This part holds the position sensor of a servo motor square to the shaft and at the right distance. Taking the motor's rear platform as zero, a 15 mm hub turns through the middle and its magnet ends at 10.0; the sensor board must lie 2.5 mm beyond. The platform has M3 threads 21.6 mm either side of the axis and two 3 mm locating holes, 2 deep, at 20 either side and 6.5 below it. Two stacked boards, 47 mm across, have 2.4 mm holes on a 20 mm radius at 30, 150 and 270°, and edge notches 7 mm wide over the M3 threads, since the base is screwed down with its boards on. The cover round it all leaves 68 mm inside, the air reaches about 100 °C, and 50,000 are wanted a year. It must not fit the wrong way round.

Plate, posts and pegs in one piece, steady at 100 °C: that is a moulding, in glass-filled PBT, which holds its size well.

The plate is 50 mm across and 2.5 thick, with a 17 mm hole that leaves 1 mm round the hub. Three 5 mm posts rise to 12.5 and carry the boards. They are cored from both ends, which avoids thick plastic; the upper 6 mm is a 1.7 mm pilot for 2.2 mm thread-forming screws. Short ribs tie each post to a rim 7 mm high, which stiffens the plate. The rim is open for 7 mm at each mounting screw, so a driver and the head get in.

Two pegs, 2.9 mm at the root, centre the base in its holes. Both lie on the same side of the screws, so half a turn out they meet solid metal.

The part in CadQuery (millimetres):

```python
"""Encoder base."""

import math
import cadquery as cq

MOULD_DRAFT = 1
HUB_BORE = 17
BASE_D, BASE_T, BASE_RIM_H, BASE_RIM_T, BASE_H = 50, 2.5, 7, 1.8, 12.5
BASE_SCREW_X = 21.6
BASE_HOLE = 3.2
BASE_NOTCH = 7
CENTRING_AT, CENTRING_D, CENTRING_L, CENTRING_PLAY = (20, -6.5), 3, 2, 0.1
POST_R, POST_ANGLES, POST_D, POST_PILOT, POST_PILOT_L = 20, (30, 150, 270), 5, 1.7, 6


def tan(angle):
    return math.tan(math.radians(angle))


def polar(radius, angle):
    return radius * math.cos(math.radians(angle)), radius * math.sin(math.radians(angle))


def cones(points, z, bottom_radius, top_radius, height):
    """Upright cones that stand at the points, with their feet at z."""
    cone = cq.Solid.makeCone(bottom_radius, top_radius, height)
    return (
        cq.Workplane("XY", origin=(0, 0, z))
        .pushPoints(points)
        .eachpoint(lambda loc: cone.moved(loc), True)
    )


CENTRING = [CENTRING_AT, (-CENTRING_AT[0], CENTRING_AT[1])]  # both on one side of the screws, so the encoder goes on one way
POSTS = [polar(POST_R, angle) for angle in POST_ANGLES]

lean = tan(MOULD_DRAFT)
base = (
    cq.Workplane("XZ")
    .polyline([
        (HUB_BORE / 2, 0),
        (BASE_D / 2, 0),
        (BASE_D / 2 - BASE_RIM_H * lean, BASE_RIM_H),
        (BASE_D / 2 - BASE_RIM_T, BASE_RIM_H),
        (BASE_D / 2 - BASE_RIM_T - BASE_RIM_H * lean, BASE_T),
        (HUB_BORE / 2 + BASE_T * lean, BASE_T),
    ])
    .close()
    .revolve(360, (0, 0, 0), (0, 1, 0))
    # The inside corner between the floor and the rim
    .edges(cq.selectors.RadiusNthSelector(2))
    .fillet(0.8)
)

# The rim is open at the two mounting screws
notches = (
    cq.Workplane("XY", origin=(0, 0, BASE_T))
    .rarray(BASE_D, 1, 2, 1)
    .rect(BASE_NOTCH + 2, BASE_NOTCH)
    .extrude(BASE_RIM_H, taper=-MOULD_DRAFT)
)
screws = [(-BASE_SCREW_X, 0), (BASE_SCREW_X, 0)]
base = base.cut(notches).cut(cones(screws, 0, BASE_HOLE / 2, BASE_HOLE / 2 + BASE_T * lean, BASE_T))

# Posts for the boards, tied to the rim, and cored from both ends
ties = (
    cq.Workplane("XY", origin=(0, 0, BASE_T))
    .polarArray(POST_R + POST_D / 2, POST_ANGLES[0], 360, len(POSTS))
    .rect(POST_D / 2, 1.5)
    .extrude(BASE_RIM_H - BASE_T - 0.5, taper=MOULD_DRAFT)
)
base = (
    base.union(ties)
    .union(cones(POSTS, 0, POST_D / 2 + BASE_H * lean / 2, POST_D / 2, BASE_H))
    .cut(cones(POSTS, 0, POST_PILOT / 2 + 0.4, POST_PILOT / 2 + 0.3, BASE_H - POST_PILOT_L))
    .cut(cones(POSTS, BASE_H - POST_PILOT_L, POST_PILOT / 2, POST_PILOT / 2 + 0.06, POST_PILOT_L))
)

peg = (CENTRING_D - CENTRING_PLAY) / 2
peg_l = CENTRING_L - 0.3
base = base.union(cones(CENTRING, -peg_l, peg - 0.1, peg, peg_l))

result = base
```
